One line on a wafer cleaning bench carries deionised water from a fitting in the deck up to a hand valve. We need that line.

Datum: where the deck fitting's upright axis meets the deck's top. The line bottoms in this fitting 14 mm up, and the fitting ends 26 mm up. The valve's fitting faces right, its axis level, 301 mm up and in the same upright plane parallel to the back wall. The line bottoms there 8 mm left of the datum, and the fitting ends 4 mm right of it. Both are compression fittings for 8 mm outside diameter and grip the last 12 mm, which must be straight.

Space is free to 100 mm right of the datum. A parked spray bar lies 53 mm in front of the plane, so stay in it. Pressure is 3 bar at 20 to 25 °C, flow up to 1 L/min. The water must stay free of metal ions. 20 benches a year, one line each.

Ultra-pure water points to PFA. The fittings set 8 mm outside; a 1 mm wall leaves a 6 mm bore. At 3 bar the wall sees about 0.3 × 6/2 = 0.9 MPa, and 1 L/min flows at 0.6 m/s.

The route can't be direct. The valve's fitting ends 4 mm to the right of the deck fitting's axis, so the tube has to run out past it and come back. It leaves the valve level, slopes down to 76 mm right of the datum, returns level 50 mm above the deck and drops into the fitting. All of it lies in one plane.

The bends have an 18 mm centreline radius. Thin PFA would kink if bent that tightly cold, so the tube is formed hot. The last leg keeps 18 mm straight, of which the fitting grips 12. About 396 mm of tube is needed.

CAD program (CadQuery, mm):

```python
"""Water supply tube.

The origin is the middle of the tube's end in the valve's fitting, 8 mm left of the brief's datum and 301 mm above it.
x points right, y to the back wall and z up.
"""

import cadquery as cq

WALL = 10  # polypropylene sheet
BASE = 60  # skirt over the floor
RIM = BASE + 885
DECK = RIM - 55
PLENUM_Y = 780
TUBING, TUBING_BEND = (8, 1), 18  # PFA 8 x 6
FITTING_H, FITTING_GRIP = 32, 12
VALVE_L = 100
VALVE_AXIS = 27
VALVE_X, VALVE_Z = -458, (1297, 1191)
VALVE_Y = PLENUM_Y - WALL - VALVE_AXIS
UNION_H = 26
UNIONS = {"water in": (-380, VALVE_Y)}  # with room for a spanner


def tube_route():
    """The corners of the formed tube, from the floor of one fitting to the floor of the next."""
    port, deck = VALVE_L / 2 + FITTING_H - FITTING_GRIP, DECK + UNION_H - FITTING_GRIP
    upper, lower = VALVE_Z
    turn = deck + 36
    return [(VALVE_X + port, VALVE_Y, lower), (-338, VALVE_Y, lower), (-306, VALVE_Y, 1040), (-304, VALVE_Y, turn),
            (*UNIONS["water in"], turn), (*UNIONS["water in"], deck)]


route = tube_route()
points = [cq.Vector(*p) - cq.Vector(*route[0]) for p in route]
path = cq.Wire.makePolygon(points).fillet(TUBING_BEND)

result = (
    cq.Workplane("YZ")
    .circle(TUBING[0] / 2)
    .circle(TUBING[0] / 2 - TUBING[1])
    .sweep(cq.Workplane(obj=path))
)
```
